One side plate of a welding gun's C-frame. It and a twin, 36 mm away, share 11 kN that opens the C along the electrode axis. In mm, x from that axis, z from the underside.
- Throat: back at x -1000, z 220 to 550.
- Front arm on edge x -468, z 550 to 760: M12 at z 566, 598; 12 mm dowels at 638, 718.
- Electrode block on edge x -66, z 122 to 220: M10 at z 137, 205; key slot 34.2 x 11 at 171.
- Bracket: M10, 4 x 4 at 58 x 40, centred on -567, 678; 12 mm dowels at x -614, -509, z 581.
- Saddle on z 760: M8 at x -982, -860, -738.
- Hood: M10 at x -900, -760, z 747.
- Liner: M5 below at x -826 to -150, pitch 169; above at -805.
- Twin: M10 screws and two dowels, placed by you, not showing outside.
- Earth lead: M6 outside, x -985, z 715.
- 20 a year.

The plate's own share is 5.5 kN, which bends the back of the C with 5,500 x 1,107 = 6.1 kN m. At 25 thick and 215 wide that gives 32 MPa, moderate for 6061-T6, with some left for the screw holes and the curved corners. The throat's corners get R145, because the stress gathers there.

Thickness also serves the edges: an M12 thread in a 25 mm edge keeps 6.5 mm of metal on each side. The lower arm tapers from x -695 to the nose, since the bending moment falls toward the electrode.

The fifteen frame threads are blind and cut from the inner face, so they don't show outside. Bracket and hood threads go right through.

It is plasma cut from plate and then milled, which puts the seats, slot and bores true to each other. One notch, 48 wide with R14 corners, sits in the throat's upper edge.

CAD program (build123d, mm):

```python
"""Near plate."""

from build123d import *

UP = (0, 0, 1)
DOWN = (0, 0, -1)
FRONT = (1, 0, 0)
SIDES = (-1, 1)
SINKING = (Align.CENTER, Align.CENTER, Align.MAX)
PITCH = {4: 0.7, 5: 0.8, 6: 1, 8: 1.25, 10: 1.5, 12: 1.75}
G18, G14, G38, G12 = 9.73, 13.16, 16.66, 20.96  # pipe threads, ISO 228
PITCH |= {G18: 0.907, G14: 1.337, G38: 1.337, G12: 1.814}
CLEAR = {4: 4.5, 5: 5.5, 6: 6.6, 8: 9, 10: 11, 12: 13.5}
COUNTERBORE = {8: 14.5, 10: 17.5, 12: 20}
LEAD_IN = 0.5
DOWEL = 12
PLATE = 25
BACK, THROAT_BACK, BELLY, JOINT, NOSE = -1215, -1000, -695, -468, -66
TOP, THROAT_TOP, THROAT_LOW, NOSE_LOW = 760, 550, 220, 122
THROAT_MID = (THROAT_TOP + THROAT_LOW) / 2
THROAT_R, SHOULDER_R, HEEL_R = 145, 170, 140
NOTCH_X, NOTCH_W, NOTCH_H, NOTCH_R = -761, 48, 28, 14
KEY_W = 30
KEY_SLOT = 11
KEY_PLAY = 0.2
INSULATOR = 2
KEY_WAY = KEY_W + 2 * INSULATOR + KEY_PLAY
NOSE_MID, NOSE_BOLT_PITCH = (THROAT_LOW + NOSE_LOW) / 2, 68
SPACERS = [(-1150, 640), (-1165, 385), (-1130, 90), (-900, 50), (-690, 50), (-470, 95), (-230, 122), (-900, 705), (-509, 718)]
FRAME_DOWELS = [(-780, 690), (-350, 115)]
FRAME_SCREW_SINK = 10.5
LINER_SCREWS = [-826 + 169 * k for k in range(5)]
LINER_TOP_SCREW = -805
BUS_INSET = 5
UPPER_BUS_Z = 602
CLAMP_SCREW = 52
CLAMPS = [*(((x, THROAT_LOW), (0, -1)) for x in (-270, -560, -800)), ((THROAT_BACK, THROAT_MID), (-1, 0)),
          ((-825, THROAT_TOP), (0, 1)), ((SPACERS[-1][0], UPPER_BUS_Z - BUS_INSET), (0, 1))]
FRAME_SCREWS = [*SPACERS[:-1], *((x + u * CLAMP_SCREW, z + w * CLAMP_SCREW) for (x, z), (u, w) in CLAMPS), SPACERS[-1]]
SADDLE_X = -860
SADDLE_SCREWS = (-122, 0, 122)
FRAME_EARTH = (-985, 715)
STANDOFFS = (-900, -760)
STANDOFF_Z = 747
GRID_X, GRID_Z, GRID_PITCH = -567, 678, (58, 40)
GRID = [((i - 1.5) * GRID_PITCH[0], (k - 1.5) * GRID_PITCH[1]) for i in range(4) for k in range(4)]
PAD_DOWELS = [(-47, -97), (58, -97)]
FLANGE_TAP = 25
INNER_BOLTS, FLANGE_DOWELS = (566, 598), (638, 718)


def at(point, way=UP, x=None):
    """A place whose z axis points that way."""
    return Location(Plane(origin=point, z_dir=way, x_dir=x))


def on(way, points):
    """Places on a face that looks that way."""
    return Locations(*[at(p, way) for p in points])


def tap_drill(d, pitch=None):
    return round(d - (pitch or PITCH[d]), 1)


def drilled(d, depth):
    Cylinder(d / 2, depth, align=SINKING, mode=Mode.SUBTRACT)


def tapped(d, depth, pitch=None, core=None):
    """A blind thread, with its core drilled two pitches deeper, or to the depth given."""
    drilled(d, depth)
    drilled(tap_drill(d, pitch), core or depth + 2 * (pitch or PITCH[d]))


def reamed(d, depth):
    """A seat with its lead-in."""
    drilled(d, depth)
    Cone(d / 2, d / 2 + LEAD_IN, LEAD_IN, align=SINKING, mode=Mode.SUBTRACT)


def corners(sketch, *points):
    return [sketch.vertices().sort_by_distance(p)[0] for p in points]


def frame_outline():
    with BuildSketch(Plane.XZ) as outline:
        Polygon((BACK, 0), (BELLY, 0), (NOSE, NOSE_LOW), (NOSE, THROAT_LOW), (THROAT_BACK, THROAT_LOW),
                (THROAT_BACK, THROAT_TOP), (JOINT, THROAT_TOP), (JOINT, TOP), (BACK, TOP), align=None)
        fillet(corners(outline, (THROAT_BACK, THROAT_LOW), (THROAT_BACK, THROAT_TOP)), THROAT_R)
        fillet(corners(outline, (BACK, TOP)), SHOULDER_R)
        fillet(corners(outline, (BACK, 0)), HEEL_R)
        with Locations((NOTCH_X, THROAT_TOP)):
            RectangleRounded(NOTCH_W, 2 * NOTCH_H, NOTCH_R, mode=Mode.SUBTRACT)
        with Locations((NOSE, NOSE_MID)):
            RectangleRounded(2 * KEY_SLOT, KEY_WAY, 3.5, mode=Mode.SUBTRACT)
    return outline.sketch


side = -1

inward, outward, middle = (0, -side, 0), (0, side, 0), side * PLATE / 2
with BuildPart() as plate:
    extrude(frame_outline(), PLATE, dir=outward)
    with on(inward, [*((GRID_X + x, 0, GRID_Z + z) for x, z in GRID), *((x, 0, STANDOFF_Z) for x in STANDOFFS)]):
        drilled(10, PLATE)
    with on(outward, [(GRID_X + x, side * PLATE, GRID_Z + z) for x, z in PAD_DOWELS]):
        reamed(DOWEL, PLATE)
    with on(inward, [(x, 0, z) for x, z in FRAME_DOWELS]):
        reamed(DOWEL, 18)
    if side < 0:
        with on(inward, [(x, 0, z) for x, z in FRAME_SCREWS]):
            tapped(10, 17.5)
        with on(outward, [(FRAME_EARTH[0], -PLATE, FRAME_EARTH[1])]):
            tapped(6, 14)
        with on(FRONT, [(JOINT, middle, z) for z in FLANGE_DOWELS]):
            reamed(DOWEL, 17)
    else:
        with on(outward, [(x, PLATE, z) for x, z in FRAME_SCREWS]):
            drilled(CLEAR[10], PLATE)
            drilled(COUNTERBORE[10], FRAME_SCREW_SINK)
    with on(UP, [(x, middle, THROAT_LOW) for x in LINER_SCREWS]):
        tapped(5, 12)
    with on(DOWN, [(LINER_TOP_SCREW, middle, THROAT_TOP)]):
        tapped(5, 12)
    with on(UP, [(SADDLE_X + x, middle, TOP) for x in SADDLE_SCREWS]):
        tapped(8, 21)
    with on(FRONT, [(NOSE, middle, NOSE_MID + s * NOSE_BOLT_PITCH / 2) for s in SIDES]):
        tapped(10, 25)
    with on(FRONT, [(JOINT, middle, z) for z in INNER_BOLTS]):
        tapped(12, FLANGE_TAP)

result = plate.part
```
